First in a cryopump's coldest array, this part faces the inlet, freezes air gases below 20 K and carries a bed of charcoal, 108 to 166 mm in diameter and 2.5 mm thick, on its hidden side for hydrogen, helium and neon. That hidden side also lies against a copper station 75 mm across, with six M4 threads on a 60 mm circle, and takes eight dishes on four M4 rods on a 94 mm circle, whose heat all flows through it to the station. It goes in through a 276 mm opening and sits in a shield 301 mm inside, past whose wall gas must reach the charcoal behind; zinc and paint are barred from the vacuum, and 500 are needed a year.

This dish does two jobs: it stops air gases before they reach the charcoal, and it is the heat path for the whole array. I spin it from 1.52 mm oxygen-free copper, which at 500 a year needs only a former. The thickness serves the heat of the eight dishes behind, which enters at the rods and crosses the floor to the station.

The floor is flat out to 167 mm, so it holds the 166 mm charcoal bed and lies close on the station. A rim at 45 degrees rises 14 mm toward the hidden side. Gas coming straight from the inlet meets bare metal and freezes there, while the light gases go round the rim to the charcoal.

The rim is 200 mm across. That leaves 50 mm to the shield for those gases, and the dish passes the 276 mm opening easily. Six holes of 4.5 mm take the station's screws and four the rods. Nickel plating keeps the copper bright, so it absorbs less radiation.

The model, in OpenSCAD:

```openscad
// Array cap.

$fn = 360;

STATION_2_R = 30;
STATION_SCREWS = 6;
ARRAY_T = 0.76;
ARRAY_CAP = [5, 85, 14, 45, 2 * ARRAY_T, 3];  // hole, flat, depth, angle, t, corner
POST_R = 47;
SCREW_R = 2.25;
eps = 0.1;

// Points on an arc about c, from angle a0 to a1.
function arc(c, r, a0, a1, steps = 24) =
    [for (i = [0 : steps]) let (a = a0 + (a1 - a0) * i / steps) c + r * [cos(a), sin(a)]];

// A spun dish whose inner floor lies on z = 0.
module dish(size) {
    hole = size[0];
    flat = size[1];
    depth = size[2];
    angle = size[3];
    t = size[4];
    corner = size[5];

    rim = flat + depth / tan(angle);
    bend = [flat - corner * tan(angle / 2), corner];  // shared centre of both bend radii

    rotate_extrude()
        polygon(concat(
            [[hole, -t]],
            arc(bend, corner + t, -90, angle - 90),
            [[rim + t * sin(angle), depth - t * cos(angle)], [rim, depth]],
            arc(bend, corner, angle - 90, -90),
            [[hole, 0]]
        ));
}

// A ring of through holes in the floor.
module screw_holes(r, count, start = 0) {
    for (i = [0 : count - 1])
        rotate([0, 0, start + i * 360 / count])
            translate([r, 0, -ARRAY_CAP[4] - eps])
                cylinder(r = SCREW_R, h = ARRAY_CAP[4] + 2 * eps);
}

module cap() {
    difference() {
        dish(ARRAY_CAP);
        screw_holes(POST_R, 4, 45);
        screw_holes(STATION_2_R, STATION_SCREWS);
    }
}

cap();
```
